A robot vacuum cleaner's felt filter, 2 mm thick and 156 by 50.5 mm with its rear corners cut off, needs a carrier that the user can pull off and snap back for cleaning. From the floor under the robot's centre, rear +y, the felt's underside lies at z 23 and its front edge at y 90.5. Above it is a hood of the same outline, whose roof edge has its top at z 31 and may be gripped at x ±50 in front and x ±17 behind. The bin's clear floor lies at z 12.4 out to 137 mm from the robot's centre and rises 0.48 mm per millimetre beyond, with fine dirt on it, and air rises from there through the felt, drawn by an 8 W fan. Volume is 50,000 a year.

The frame must hold a limp felt flat yet leave it open to the air. It is an ABS moulding with a rim 3.6 mm wide and 2 mm thick, a 30 mm ring and seven spokes only 1.4 mm wide. The felt is glued on top.

A wall 1.5 to 1.6 mm thick runs down from the rim to z 17. It stiffens the 156 mm span against being bent by hand, and leaves 4.6 mm above the flat of the bin's floor for air and fine dirt, but only 1.6 mm at its rear corners, where the floor rises. The rear hooks' tails, which also run down to z 17, clear the floor by 1.2 mm.

Four hooks, 6 mm wide, reach up past the hood's edge and snap over it at z 31. They are rooted in the rim and flex over the 8 mm above it. Each barb overlaps the edge by about 0.5 mm and has a sloping underside, so a firm pull releases it without a tool.

Windows in the rim under the barbs let the mould's core reach them, so no slides are needed.

The part in FreeCAD (millimetres):

```python
"""Filter frame. It carries the felt close over the tray, and hangs on the hood by four hooks."""

import math
import FreeCAD as App
import Part
from FreeCAD import Vector

THIN = 1.6
DRAFT = 1.0
FILTER_EDGE, FILTER_Z, FILTER_RING_Y, FILTER_RING_D = [(78, 90.5, 3), (78, 119, 6), (36, 141, 6)], 21, 127, 30  # half of its outline
FILTER_SPOKES, SPOKE_W, FILTER_HOOK_XS, FILTER_HOOK_W = (0, 38, 71, 97), 1.4, (50, 17), 6  # bearings; the hooks in front and behind
PLENUM_Z = 29.4


def outline(corners, z, by=0):
    """A convex polygon at height z, grown by an offset; a corner (x, y, r) is rounded."""
    points = [Vector(x, y, z) for x, y, _ in corners]
    bends = []
    for i, point in enumerate(points):
        back = (points[i - 1] - point).normalize()
        ahead = (points[(i + 1) % len(points)] - point).normalize()
        inward = (back + ahead).normalize()
        angle = back.getAngle(ahead) / 2
        r = max(corners[i][2] + by, 0)
        corner = point - inward * (by / math.sin(angle))
        if r:
            reach = r / math.tan(angle)
            middle = corner + inward * (r / math.sin(angle) - r)
            bends.append((corner + back * reach, middle, corner + ahead * reach))
        else:
            bends.append((corner,))
    edges = []
    for i, bend in enumerate(bends):
        edges.append(Part.LineSegment(bends[i - 1][-1], bend[0]).toShape())
        if len(bend) == 3:
            edges.append(Part.Arc(*bend).toShape())
    return Part.Wire(edges)


def symmetric(*half):
    return [*half, *[(-x, y, r) for x, y, r in reversed(half)]]


def rect(x0, x1, y0, y1, r=0):
    return [(x0, y0, r), (x1, y0, r), (x1, y1, r), (x0, y1, r)]


def pull(corners, z0, z1, by=0, draft=DRAFT):
    """A solid on the outline from height z0 to z1, narrowing by the draft."""
    narrowing = abs(z1 - z0) * math.tan(math.radians(draft))
    return Part.makeLoft([outline(corners, z0, by), outline(corners, z1, by - narrowing)], True, True)


def straight(corners, z0, z1, by=0):
    return Part.Face(outline(corners, z0, by)).extrude(Vector(0, 0, z1 - z0))


FILTER_FRAME_T = 2
FILTER_RIM_H = 4
PLENUM_TOP = PLENUM_Z + THIN


def spokes():
    bearings = {side * bearing for bearing in FILTER_SPOKES for side in (1, -1)}
    spoke = Part.makeBox(SPOKE_W, 90 - FILTER_RING_D / 2, FILTER_FRAME_T, Vector(-SPOKE_W / 2, -90, FILTER_Z))
    return [spoke.rotated(Vector(0, 0, 0), Vector(0, 0, 1), bearing).translated(Vector(0, FILTER_RING_Y, 0)) for bearing in sorted(bearings)]


def filter_hook_places():
    """Each hook of the filter's frame stands on its edge, with y outward."""
    (_, front, _), _, (_, rear, _) = FILTER_EDGE
    return [App.Placement(Vector(side * x, y, 0), App.Rotation(Vector(0, 0, 1), angle))
            for x, y, angle in zip(FILTER_HOOK_XS, (front, rear), (180, 0)) for side in (1, -1)]


def filter_hook_face():
    """The inner face of such a hook, as (y, z), from its tail to the barb's tip. The ramp lets go when the frame is pulled."""
    return [(0.45, FILTER_Z - FILTER_RIM_H), (0.1, PLENUM_TOP - 0.05), (-0.5, PLENUM_TOP + 0.55)]


rim, ring_at, half, top = symmetric(*FILTER_EDGE), Vector(0, FILTER_RING_Y, FILTER_Z), FILTER_HOOK_W / 2, FILTER_Z + FILTER_FRAME_T
(_, tail), _, (tip, z) = filter_hook_face()

# The hook's section, with flanks that narrow both ways from FILTER_Z
section = [*filter_hook_face(), (tip, z + 0.4), (0.4, z + 2.2), (1.2, z + 2.2), (1.8, top), (1.8, FILTER_Z), (1.7, tail)]
section = [Vector(-half - 1, y, height) for y, height in section]
hook = Part.Face(Part.makePolygon(section + section[:1])).extrude(Vector(2 * half + 2, 0, 0))
slope = math.tan(math.radians(DRAFT))
low, high = half - (FILTER_Z - tail) * slope, half - (z + 3 - FILTER_Z) * slope
flanks = [(-low, tail), (low, tail), (half, FILTER_Z), (high, z + 3), (-high, z + 3), (-half, FILTER_Z)]
flanks = [Vector(x, -5, height) for x, height in flanks]
hook = hook.common(Part.Face(Part.makePolygon(flanks + flanks[:1])).extrude(Vector(0, 10, 0)))

ring = Part.makeCylinder((FILTER_RING_D + SPOKE_W) / 2, FILTER_FRAME_T, ring_at)
ring = ring.cut(Part.makeCylinder((FILTER_RING_D - SPOKE_W) / 2, FILTER_FRAME_T, ring_at))
web = ring.multiFuse(spokes())
frame = straight(rim, FILTER_Z, top).cut(straight(rim, FILTER_Z, top, -3.6))
frame = frame.fuse(web.common(straight(rim, FILTER_Z, top, -1))).removeSplitter()
wall = pull(rim, FILTER_Z, tail, -2).cut(pull(rim, FILTER_Z, tail, -3.6, -DRAFT))
frame = frame.fuse(wall).removeSplitter()

tab = straight(rect(-half - 3, half + 3, -1, 1.8, 0.8), FILTER_Z, top)
slot = Part.makeBox(2 * half + 0.6, 2, FILTER_FRAME_T, Vector(-half - 0.3, -1.6, FILTER_Z))
for place in filter_hook_places():
    matrix = place.toMatrix()
    frame = frame.fuse(tab.transformed(matrix)).removeSplitter()
    frame = frame.cut(slot.transformed(matrix))
    frame = frame.fuse(hook.transformed(matrix)).removeSplitter()

result = frame
Part.show(result)
```
